Each end of a motor's stator stack needs a piece that keeps the coils off the steel and shapes their end turns. One design serves both ends, 4,000 a year. Heights are from the stack's end face.

- Stack: nine teeth 5 mm wide, tips widened inside 16.1 mm radius, slots out to 24.4 mm with mouths 2.2 mm wide, bore 30 mm. Three 1.7 mm holes at 24.8 mm radius, at 0°, 120° and 240°, on tooth centres.
- Slot liners stand 1 mm out of the stack.
- Wire: 0.71 mm, pulled tight over the teeth. The end turns build up 2.4 mm at the inside and 5.2 mm at the outside.
- A ring-shaped circuit board, 1.6 mm thick, rests at 7.5 mm. Its rim has notches 4.2 mm wide at 60°, 180° and 300°. A guide beyond it has notches 3.4 mm wide and 1.4 mm deep at the same angles. Both need locating. They lie at one end only; at the other, the motor's front cover faces the collar 11 mm from the stack.
- Housing bore 53 mm; rotor 29 mm across.
- Winding at up to about 140 °C.

The piece lies directly under hot copper, so it is moulded in PPS-GF40, which stays stiff at 140 °C.

A 1.5 mm plate repeats the outline of the stack's teeth and slots, so the liners pass into it. Its tooth edges have a 1 mm radius, over which the wire bends without damage to the enamel. The plate is 52.4 mm outside and clears the housing by 0.3 mm; its 30.2 mm bore stays behind the iron.

Guards 3 mm high stand on the tooth tips, above the 2.4 mm of wire there, and keep the end turns away from the rotor. A 1.4 mm collar round the outside rises to 7.5 mm. It holds the coils in and carries the board about 0.8 mm above the highest turns. Its walls have 1° of draft.

Three tabs, 3 mm wide, pass through the board's notches and stand 1.2 mm beyond, so they clock the guide too. They end at 10.3 mm, which clears the cover at the other end by 0.7 mm. Three 1.5 mm pegs locate the piece on the stack until the wire holds it.

The model, in FreeCAD:

```python
"""End insulator."""

import math
import FreeCAD as App
import Part
from FreeCAD import Vector

EDGE = 0.3  # bevel that fills the inside corner at the collar's foot
SLOTS = 9
STATOR_BORE, TOOTH_W, SHOE_AT, YOKE_R, SLOT_MOUTH = 30, 5, 16.1, 24.4, 2.2
PEGS = 3
PEG_R = 24.8
PEG_D = 1.5
PEG_L = 1.5
INSULATOR_D, INSULATOR_T, INSULATOR_R, COLLAR_T, COLLAR_H, GUARD_H = 52.4, 1.5, 1, 1.4, 7.5, 3
TAB_W, TAB_T, TAB_OVER, TAB_ANGLE = 3, 1.1, 1.2, 60
BOARD_T = 1.6
DRAFT = 1
ORIGIN, AXIS = Vector(0, 0, 0), Vector(0, 0, 1)


def polar(radius, angle):
    return radius * math.cos(math.radians(angle)), radius * math.sin(math.radians(angle))


def slope(angle):
    return math.tan(math.radians(angle))


def turned(corners):
    """A ring turned about z from its outline as (diameter, z)."""
    points = [Vector(d / 2, 0, z) for d, z in corners]
    return Part.Face(Part.makePolygon(points + points[:1])).revolve(ORIGIN, AXIS, 360)


def around(shape, count, start=0):
    return [shape.rotated(ORIGIN, AXIS, start + k * 360 / count) for k in range(count)]


def slot_corners():
    """The slot that lies along x, from one lip of its mouth round to the other. The middle three lie on the yoke's arc."""
    c, s = polar(1, 180 / SLOTS)
    flank = TOOTH_W / 2
    lip = (SHOE_AT * s - SLOT_MOUTH / 2) / c
    half = [(u * c + v * s, v * c - u * s) for u, v in ((SHOE_AT, lip), (SHOE_AT, flank), (math.sqrt(YOKE_R**2 - flank**2), flank))]
    return [Vector(x, y, 0) for x, y in [*half, (YOKE_R, 0), *[(x, -y) for x, y in half[::-1]]]]


MOUTH_CORNERS = [Vector(STATOR_BORE / 2 - 1, side * SLOT_MOUTH / 2, 0) for side in (1, -1)]


def toothed_ring(outside, bore, height):
    corners = slot_corners()
    sides = Part.makePolygon(corners[4:] + MOUTH_CORNERS + corners[:3])
    yoke = Part.Arc(*corners[2:5]).toShape()
    slot = Part.Face(Part.Wire(sides.Edges + [yoke])).extrude(Vector(0, 0, height))
    ring = Part.makeCylinder(outside / 2, height).cut(Part.makeCylinder(bore / 2, height))
    ring = ring.cut(Part.makeCompound(around(slot, SLOTS))).removeSplitter()
    return ring.rotated(ORIGIN, AXIS, 180 / SLOTS)


lean = (COLLAR_H - INSULATOR_T) * slope(DRAFT)
collar_bore = INSULATOR_D - 2 * COLLAR_T

plate = toothed_ring(INSULATOR_D, STATOR_BORE + 0.2, INSULATOR_T)
flanks = [e for e in plate.Edges
          if type(e.Curve) is Part.Line and e.CenterOfMass.z > INSULATOR_T - 0.001 and e.Length > TOOTH_W]
plate = plate.makeFillet(INSULATOR_R, flanks)  # where the wire bends over the teeth

# guards keep the end turns out of the bore
shoe_corners = [Vector(*polar(SHOE_AT / math.cos(math.pi / SLOTS), (2 * k + 1) * 180 / SLOTS), 0) for k in range(SLOTS)]
shoes = Part.Face(Part.makePolygon(shoe_corners + shoe_corners[:1])).extrude(Vector(0, 0, GUARD_H))
guards = toothed_ring(INSULATOR_D, STATOR_BORE + 0.2, GUARD_H).common(shoes)
guards.translate(Vector(0, 0, INSULATOR_T))
insulator = plate.fuse(guards).removeSplitter()

collar = turned([(collar_bore - 2 * EDGE, INSULATOR_T), (INSULATOR_D, INSULATOR_T), (INSULATOR_D - 2 * lean, COLLAR_H),
                 (collar_bore + 2 * lean, COLLAR_H), (collar_bore, INSULATOR_T + EDGE)])
insulator = insulator.fuse(collar).removeSplitter()

# tabs clock the winding board and the lead guide
tab_at = (INSULATOR_D - COLLAR_T) / 2 - 0.02
tab = Part.makeBox(TAB_T, TAB_W, BOARD_T + TAB_OVER, Vector(tab_at - TAB_T / 2, -TAB_W / 2, COLLAR_H))
peg = Part.makeCylinder(PEG_D / 2, PEG_L, Vector(PEG_R, 0, -PEG_L))
insulator = insulator.multiFuse(around(tab, PEGS, TAB_ANGLE) + around(peg, PEGS)).removeSplitter()

result = insulator
Part.show(result)
```
